Grippers of up to 4 kg hang from this part at the foot of a lifting module. Datum: centre line, the module's back plane (forward positive), and this part's top.

- Gripper pattern underneath: M5 with 9 mm centring sleeves, 4 mm long, at 20 to each side, 15 and 35 forward. The face must be free of screw heads.
- Slide bar above, 50 forward: M5 threads at 6 to each side, 3 mm dowels at 12, standing out 5 mm.
- Piston rod, 13.5 forward, pushes with 188 N and pulls with 158 N. Its coupling has a flange 15 mm across from 2 to 4.5 below the top, a 9 mm neck 5.15 long, then a 15 mm washer and a screw head ending at 16.7. It must float 1 mm to each side.
- Side brackets, each with two M4 screws 21 mm apart, at 14 and 35 forward and 9.5 below the top, must pass the 72 mm wide housing.
- At stops the gripper pulls with about 290 N down or 250 N sideways.
- Height at most 22 mm; 150 a year.

The rod's coupling sets the height. From above, a 17 mm recess 4.5 deep takes the flange; from below, another of 9.5 takes washer and screw. Between them stands a 5 mm web with an 11 mm hole. The neck of 5.15 leaves 0.15 mm of end play and 1 mm to each side, so the rod only pushes and pulls. That adds up to 19 mm, and the screw head stays 2.3 mm inside the gripper's face.

I mill it from 6061-T6. It is 74 mm wide, so brackets on its flanks pass the housing by 1 mm. The four M5 threads are 13 mm deep, with 9 mm seats 2.1 deep for half a sleeve.

The slide bar's screws come from below, sunk by 8 mm. One dowel enters a round hole, the other a slot that points at it: the plate can't turn, and the dowels' spacing needn't be exact.

The model, in OpenSCAD:

```openscad
// Tool plate. z = 0 is its underside, y = 0 the module's back plane, and forward is -y.
// TOOL_Z and ROD_Z count from a level 34 above the plate's top.

$fn = 96;
eps = 0.01;

SIDES = [-1, 1];
// size, pitch, core, clearance hole, counterbore
THREAD_4 = [4, 0.7, 3.3, 4.5, 7.5];
THREAD_5 = [5, 0.8, 4.2, 5.5, 9.5];
LEAD = 0.3;
CORNER = 3.5;  // inside corners of milled outlines
DOWEL_FLOAT = 0.5;  // each way, in the slot that takes the second dowel of a pair
SLEEVE_D = 9;
SEAT_DEPTH = 2.1;
MODULE_W = 72;
MODULE_D = 50;
Z_BORE_Y = -13.5;
CHANNEL_FLOOR = -32;
BLOCK_H = 13;
BAR_T = 10;
BAR_BACK = CHANNEL_FLOOR - BLOCK_H;
COVER_W = 60;
ROD_Z = [-36, 202];
BUSH_D = 9;
BUSH_FLANGE = [15, 2.5];
BUSH_WEB = 5;
BUSH_FLOAT = 1;
TOOL_Z = [-53, -34];
TOOL_W = MODULE_W + 2;
TOOL_FRONT = -57;
TOOL_SINK = 8;
TOOL_GRID = [for (x = [-20, 20], y = [-15, -35]) [x, y]];
BAR_SCREW_X = [-6, 6];
BAR_DOWEL = [3, 10];
BAR_DOWEL_X = [-12, 12];
BAR_DOWEL_DEPTH = BAR_DOWEL[1] / 2 + 0.5;
SIDE_HOLES = [[-14, 9.5], [-35, 9.5]];

thick = TOOL_Z[1] - TOOL_Z[0];
half = TOOL_W / 2;
bar_y = BAR_BACK - BAR_T / 2;
recess = TOOL_Z[1] - ROD_Z[0] + BUSH_FLANGE[1];
room = BUSH_FLANGE[0] + 2 * BUSH_FLOAT;

// The hole tools open at z = 0 and go down along -z.
module hole(d, depth) {
    translate([0, 0, -depth])
        cylinder(d = d, h = depth + eps);
}

module lead_in(d, size) {
    translate([0, 0, -size])
        cylinder(r1 = d / 2, r2 = d / 2 + size + eps, h = size + eps);
}

// A reamed or bored hole with its lead-in.
module fitted(d, depth) {
    hole(d, depth);
    lead_in(d, LEAD);
}

// A blind reamed hole, drilled a little deeper.
module dowelled(d, depth) {
    fitted(d, depth);
    hole(d - 0.2, depth + 0.5);
}

// A slot with its lead-in. It points along x at the partner dowel's round hole,
// so it stops the turn and leaves their distance free.
module dowel_slot(d, depth) {
    hull()
        for (x = [-DOWEL_FLOAT, DOWEL_FLOAT])
            translate([x, 0, 0]) hole(d, depth);
    hull()
        for (x = [-DOWEL_FLOAT, DOWEL_FLOAT])
            translate([x, 0, 0]) lead_in(d, LEAD);
}

// A blind thread, drilled three pitches deeper.
module tapped(thread, depth) {
    hole(thread[0], depth);
    hole(thread[2], depth + 3 * thread[1]);
}

module counterbored(thread, depth, sink) {
    hole(thread[3], depth);
    hole(thread[4], sink);
}

module outline() {
    offset(r = -CORNER) offset(delta = CORNER)
        polygon([
            [-half, -0.5], [-half, -MODULE_D],
            [-COVER_W / 2, -MODULE_D], [-COVER_W / 2, TOOL_FRONT],
            [COVER_W / 2, TOOL_FRONT], [COVER_W / 2, -MODULE_D],
            [half, -MODULE_D], [half, -0.5]
        ]);
}

difference() {
    linear_extrude(height = thick) outline();

    for (p = TOOL_GRID)
        translate([p[0], p[1], 0]) rotate([180, 0, 0]) {
            tapped(THREAD_5, 13);
            fitted(SLEEVE_D, SEAT_DEPTH);
        }

    for (x = BAR_SCREW_X)
        translate([x, bar_y, 0]) rotate([180, 0, 0])
            counterbored(THREAD_5, thick + eps, TOOL_SINK);

    // The slot and the round hole for the slide bar
    translate([BAR_DOWEL_X[0], bar_y, thick])
        dowel_slot(BAR_DOWEL[0], BAR_DOWEL_DEPTH);
    translate([BAR_DOWEL_X[1], bar_y, thick])
        dowelled(BAR_DOWEL[0], BAR_DOWEL_DEPTH);

    translate([0, Z_BORE_Y, thick]) {
        hole(BUSH_D + 2 * BUSH_FLOAT, thick + eps);
        hole(room, recess);
    }
    translate([0, Z_BORE_Y, 0]) rotate([180, 0, 0])
        hole(room, thick - recess - BUSH_WEB);

    for (s = SIDES, p = SIDE_HOLES)
        translate([s * half, p[0], p[1]]) rotate([0, s * 90, 0])
            tapped(THREAD_4, 9);
}
```
